Sliding 12 mm down a pipette's tip cone, this blue part pushes off the used tip with up to 30 N. From the handle's mouth and the cone's axis, the tip's collar, 8.4 mm outside, lies 78.7 mm down and needs 1.2 mm of free travel; the cone is 7.5 mm across at 77.5 mm down, 8.9 mm at 17.5 mm and 12.4 mm at 11 mm, with a 13 mm hexagon from 8 mm down upward; the pusher's end, 13 mm wide and 10.3 to 15.6 mm behind the axis, is 2 mm up, and its rear wall, with its inner face 14.5 mm back, has a window 4.4 mm wide from 13.8 to 17.8 mm up to hang the part by, which a 3 mm pin at 10 mm up must release. The mouth reaches 10.9 mm forward, 10.4 mm sideways and 16 mm back, the part must stay under 13 mm across from 28 mm down, and it is steamed at 121 °C; 100,000 a year.

The sleeve needs a slim tube, a face for the pusher and a latch that bends, all fit for steam. I mould it in one piece in blue polypropylene.

The tube is 9.7 mm outside at its end and 11.2 mm at its neck. Its end bore of 8 mm passes the cone but catches the collar: 30 N on π/4 x (8.4² - 8²) = 5.2 mm² is 5.8 MPa. The bore widens upward like the cone, so the sleeve gets looser as it moves down.

Above the neck it swells to clear the hexagon and reaches back under the pusher. A flange takes the push there and fills the mouth with a 0.3 mm gap. Its upper edge tapers, to lead it back in.

The latch is a post 1.6 mm thick with its barb 12 mm above the root. Bending 1.2 mm to enter strains it 1.5 x 1.6 x 1.2 / 12² = 2 %. A notch behind the post lets the mould form the barb.

The model, in build123d:

```python
"""Ejector sleeve."""

from math import cos, radians, sin, tan
from build123d import *

DRAFT = 0.6
LEAN = tan(radians(DRAFT))
PLAY = 0.2
ON_BASE = (Align.CENTER, Align.CENTER, Align.MIN)
FRONT_R, HALF, FACET = 12.5, 12, 3.5
SEAM_X = -10
SEAM_HALF = 10
SIDE_SLOPE = (HALF - SEAM_HALF) / (-SEAM_X - FACET)
WALL = 1.6
BACK_X, BACK_SLOPE, BACK_CROWN = -17.6, 0.017, 2.1
EDGE_BREAK = 0.3
SLEEVE_Z, SLEEVE_D, SLEEVE_BORE, SLEEVE_NECK_Z, SLEEVE_NECK_D = -77.5, 9.7, 8, -18, 11.2
BULB_Z, BULB_R, BULB_BACK, BULB_SPREAD, BULB_CORNER, BULB_WALL = -11, 8.6, 11.6, 0.3, 26, 1
FLANGE_Z = 0.3
FLANGE_LAND, FLANGE_LEAD, ROD_Z = 0.6, 0.8, 2
POST_X = -14
POST_T = 1.6
POST_W = 4
LATCH_Z = 14
LATCH = 1.6
LATCH_L = 4
ROD_GAP = 0.3


def polar(r, angle):
    return r * cos(radians(angle)), r * sin(radians(angle))


def outline(*points, plane=Plane.XZ):
    """A closed outline, by default in the plane that runs front to back through the cone's axis."""
    with BuildSketch(plane) as sketch:
        with BuildLine():
            Polyline(*points, close=True)
        make_face()
    return sketch.sketch


def back_x(z):
    return BACK_X - BACK_SLOPE * z


def grip_section(z, inset=0.0):
    """The handle's outside, or with an inset an outline within it: round front, a short flat on each side, sloping sides, crowned back."""
    crease_x = back_x(z) + BACK_CROWN
    crease_y = SEAM_HALF + (crease_x - SEAM_X) * SIDE_SLOPE
    with BuildSketch(Plane.XY.offset(z)) as sketch:
        with BuildLine():
            ThreePointArc((FACET, -HALF), (FRONT_R, 0), (FACET, HALF))
            Polyline((FACET, HALF), (-FACET, HALF), (crease_x, crease_y))
            ThreePointArc((crease_x, crease_y), (back_x(z), 0), (crease_x, -crease_y))
            Polyline((crease_x, -crease_y), (-FACET, -HALF), (FACET, -HALF))
        make_face()
        if inset:
            offset(amount=-inset, kind=Kind.INTERSECTION)
    return sketch.sketch


def bulb_section(z, r, back):
    """Round in front, drawn out toward the pusher; a circle where back equals r."""
    reach = back - r
    side, corner = polar(r, 90), polar(back - reach / 20, 180 - BULB_CORNER)
    waist = Vector(polar(r, 135 - BULB_CORNER / 2)) if not reach else (Vector(side) + Vector(corner)) / 2 * 1.09
    flip = lambda p: (Vector(p).X, -Vector(p).Y)
    with BuildSketch(Plane.XY.offset(z)) as sketch:
        with BuildLine():
            ThreePointArc(flip(side), (r, 0), side)
            ThreePointArc(side, waist, corner)
            ThreePointArc(corner, (-back, 0), flip(corner))
            ThreePointArc(flip(corner), flip(waist), flip(side))
        make_face()
    return sketch.sketch


def make_sleeve_body(wall=0.0):
    """The sleeve's outside, or with a wall the room within."""
    end_r = (SLEEVE_BORE if wall else SLEEVE_D) / 2
    neck_r = end_r + (SLEEVE_NECK_Z - SLEEVE_Z) * LEAN if wall else SLEEVE_NECK_D / 2
    rows = [(SLEEVE_NECK_Z, neck_r, neck_r), (BULB_Z + wall / 4, BULB_R - wall, BULB_BACK - wall),
            (ROD_Z, BULB_R + BULB_SPREAD - wall, BULB_BACK + BULB_SPREAD - wall)]
    with BuildPart() as body:
        loft([bulb_section(*row) for row in rows], ruled=True)
        with Locations((0, 0, SLEEVE_Z)):
            Cone(end_r, neck_r, SLEEVE_NECK_Z - SLEEVE_Z, align=ON_BASE)
    return body.part


with BuildPart() as sleeve:
    add(make_sleeve_body())
    fillet(sleeve.edges().sort_by(Axis.Z)[0], EDGE_BREAK)
    # The flange tapers toward its top, which leads it back into the handle's mouth
    rim = grip_section(FLANGE_Z + FLANGE_LAND, WALL + ROD_GAP)
    extrude(rim, -FLANGE_LAND)
    loft([rim, grip_section(ROD_Z, WALL + ROD_GAP + FLANGE_LEAD)])
    add(make_sleeve_body(BULB_WALL), mode=Mode.SUBTRACT)
    # Latch for the pusher, over a notch through which the mould forms its barb
    with Locations((POST_X, 0, FLANGE_Z)):
        Box(POST_W, POST_W, ROD_Z, align=(Align.MAX, Align.CENTER, Align.MIN), mode=Mode.SUBTRACT)
    top, lean = LATCH_Z + LATCH_L, LATCH_Z * LEAN
    peak = POST_X + POST_T - 3 * lean
    post = outline((POST_X + POST_T, ROD_Z), (peak, top), (peak - 2 * PLAY, top),
                   (POST_X - LATCH, LATCH_Z + 2 * PLAY), (POST_X - LATCH, LATCH_Z), (POST_X - lean, LATCH_Z), (POST_X, ROD_Z))
    with BuildPart():
        extrude(post, POST_W / 2, both=True)
        front = outline((-POST_W / 2, ROD_Z), (POST_W / 2, ROD_Z), (POST_W / 2 - top * LEAN, top), (top * LEAN - POST_W / 2, top), plane=Plane.YZ)
        extrude(front, -BACK_X, both=True, mode=Mode.INTERSECT)

result = sleeve.part
```
